Inside a coolant tank, a lift-out basket 120 mm wide, 510 mm long and 75 mm high hangs beside an upright steel wall on two rests, 320 mm apart. A spout projects 20 mm from the same wall with its underside 85 mm above the basket's bottom, and the basket must stay beneath it, yet come out by hand: first up, then away from the wall. Full of wet chips the basket weighs about 15 kg; the rests are under emulsion much of the time, and 120 are needed a year.

Each rest is a bracket with its level top edge under the basket and a toe at the outer end, which keeps the basket from drifting out from under the spout. The seat is 122 mm long, so a 120 mm basket has 1 mm on either side.

The toe's height is a compromise. The basket's rim sits 10 mm below the spout, so it can rise by no more than that; a 6 mm toe holds it and still lets it lift clear.

Half of 15 kg acting 61 mm from the wall gives 4.5 N m. With 28 mm of depth at the wall and 5 mm thickness, that is 4,500 / 653 = 7 MPa. The underside tapers to 10 mm at the outer end, where little is carried. S235 suits the weld to the wall; the flat blank is laser-cut, and finished like the tank's inside.

The model, in build123d:

```python
"""Basket rest. Its toe keeps the basket under the spout"""

from build123d import *

TANK_T = 5
BASKET_W = 120
BASKET_PLAY = 1
REST_TOE = 6


def outline(*corners):
    """A polygon; a third number rounds that corner."""
    with BuildSketch() as sketch:
        Polygon(*[c[:2] for c in corners], align=None)
        for x, y, radius in (c for c in corners if len(c) == 3):
            fillet(sketch.vertices().sort_by_distance((x, y, 0))[0], radius)
    return sketch.sketch


seat = BASKET_W + 2 * BASKET_PLAY
with BuildPart() as rest:
    extrude(Plane.XZ * outline((0, -28), (seat + 10, -10, 3), (seat + 10, REST_TOE, 3), (seat, REST_TOE), (seat, 0), (0, 0)), TANK_T / 2, both=True)

result = rest.part
```
